We need a small rover's side wall, 2,000 a year. Keep it light. Datum: middle of its outer face; sizes in mm.

Two gearmotors sit against the inner face, shafts at ±94, 1.5 below the middle. Bosses are 12 across; gearboxes are 37, centred 7 above the shafts. Their M3 threads lie 13.4 either side of each shaft, 0.75 below it.

Floor and deck lie against bottom and top, 54 apart, screwed at ±79.5, 8.5 inboard. End brackets lap over the same faces, screwed at ±109.5; their end walls stand at ±123.5, with 7.6×45° corner slopes. These screws are M3, with no access behind.

Sensor brackets need three central 8 holes at 16.7 pitch, each amid four 2.4 holes on a 16.7 circle.

Worst load, where a tyre meets the ground 60 below the shaft and 42.5 outside the inner face: 22 N up with 22 N outward.

A channel answers most of this: the wall takes the motors, and two 15 mm flanges take the panels and end brackets. It is cut by laser and bent twice from 1.5 mm 5052-H32, which bends round a 1.5 mm inside radius without cracking.

The worst load puts 22 × (42.5 + 60) = 2,255 N mm into the wall, half each way. A strip as wide as the gearbox, less its three holes, is 17.8 mm and would see about 170 MPa, close to yield; to be tested. The gearbox clears the upper flange by 1.5 mm.

Each flange has four 4.25 mm holes, +0.08 and −0, for press-in M3 nuts, as nobody can hold a nut inside. The nuts' shanks measure up to 4.22 mm, so a 4.2 mm hole would be up to 0.02 mm too small to let them in. The flanges stop at 229 mm, short of the end brackets' bends. The wall runs on as 46 mm high ears to 246 mm, with chamfered corners under the slopes, and so nearly closes the box's corners. The boss holes are 12.4 mm.

The part in FreeCAD (millimetres):

```python
"""Side bracket. The wall's face lies on y = 0, the flanges point to +y."""

import math
import FreeCAD as App
import Part
from FreeCAD import Vector

WHEELBASE = 188
LENGTH = 250
WIDTH = 203
SHEET = 1.5
BEND_R = 1.5
SIDE_H = 54
SIDE_FLANGE = 15
SIDE_GAP = 0.5  # between a side wall's end and the end bracket
SIDE_FLANGE_L = 229
SIDE_RELIEF = 1  # the wall's ears stay below the bends
SIDE_NOSE_CHAMFER = 4
AXLE_DROP = 1.5  # the axles lie below the middle of the walls
SCREW_Y = 93
CORNER_SCREW_X = 109.5
PANEL_SCREW_X = 79.5
NUT_XS = (-CORNER_SCREW_X, -PANEL_SCREW_X, PANEL_SCREW_X, CORNER_SCREW_X)
M3_CLEAR = 3.4
PRESS_NUT_HOLE = 4.25  # self-clinching nut M3; +0.08 and -0
PORT_D = 8  # servo bracket pattern: one large hole and four small ones
PORT_SMALL_D = 2.4
PORT_PITCH = 16.7
PORTS = 3
SHAFT_OFF = 7  # the gearbox's middle lies above the shaft
BOSS_HOLE = 12.4
MOTOR_RING = 31  # M3 threads in the face
MOTOR_SCREW_X = MOTOR_RING / 2 * math.cos(math.radians(30))
MOTOR_SCREW_UP = SHAFT_OFF - MOTOR_RING / 2 * math.sin(math.radians(30))


def wall_hole(x, z, diameter):
    """A cylinder along +y, to cut a hole in the wall."""
    return Part.makeCylinder(diameter / 2, SIDE_FLANGE, Vector(x, 0, z), Vector(0, 1, 0))


def port_holes():
    """Three servo bracket patterns in a row, which share the small holes between them."""
    holes = []
    for i in range(PORTS):
        x = (i - (PORTS - 1) / 2) * PORT_PITCH
        holes.append(wall_hole(x, 0, PORT_D))
        holes += [wall_hole(x, z, PORT_SMALL_D) for z in (-PORT_PITCH / 2, PORT_PITCH / 2)]
    for i in range(PORTS + 1):
        holes.append(wall_hole((i - PORTS / 2) * PORT_PITCH, 0, PORT_SMALL_D))
    return holes


def rounded_block(width, back, front, radius):
    """A block along x from y = back to y = front, its two long edges at the back rounded."""
    block = Part.makeBox(LENGTH, front - back, width, Vector(-LENGTH / 2, back, -width / 2))
    edges = [e for e in block.Edges
             if abs(e.Length - LENGTH) < 1e-6 and abs(e.CenterOfMass.y - back) < 1e-6]
    return block.makeFillet(radius, edges)


def channel(width, height):
    """A bent U, its back on y = 0 and its legs toward +y."""
    outside = rounded_block(width, 0, height, BEND_R + SHEET)
    inside = rounded_block(width - 2 * SHEET, SHEET, height, BEND_R)
    return outside.cut(inside)


def side_wall_outline():
    """The side wall's ends follow the inside of the end brackets."""
    nose, flange, top = LENGTH / 2 - SHEET - SIDE_GAP, SIDE_FLANGE_L / 2, SIDE_H / 2
    shoulder = top - SHEET - BEND_R - SIDE_RELIEF
    half = [(flange, top), (flange, shoulder), (nose - SIDE_NOSE_CHAMFER, shoulder), (nose, shoulder - SIDE_NOSE_CHAMFER)]
    half += [(x, -z) for x, z in reversed(half)]
    return [*half, *[(-x, -z) for x, z in half]]


points = [Vector(x, 0, z) for x, z in side_wall_outline()]
outline = Part.Face(Part.makePolygon(points + points[:1]))
bracket = channel(SIDE_H, SIDE_FLANGE).common(outline.extrude(Vector(0, SIDE_FLANGE, 0)))

holes = port_holes()
for axle_x in (-WHEELBASE / 2, WHEELBASE / 2):
    holes.append(wall_hole(axle_x, -AXLE_DROP, BOSS_HOLE))
    for x in (-MOTOR_SCREW_X, MOTOR_SCREW_X):
        holes.append(wall_hole(axle_x + x, -AXLE_DROP + MOTOR_SCREW_UP, M3_CLEAR))
bracket = bracket.cut(holes)

nut_holes = [Part.makeCylinder(PRESS_NUT_HOLE / 2, SIDE_H, Vector(x, WIDTH / 2 - SCREW_Y, -SIDE_H / 2))
             for x in NUT_XS]
bracket = bracket.cut(nut_holes)

result = bracket.removeSplitter()
Part.show(result)
```
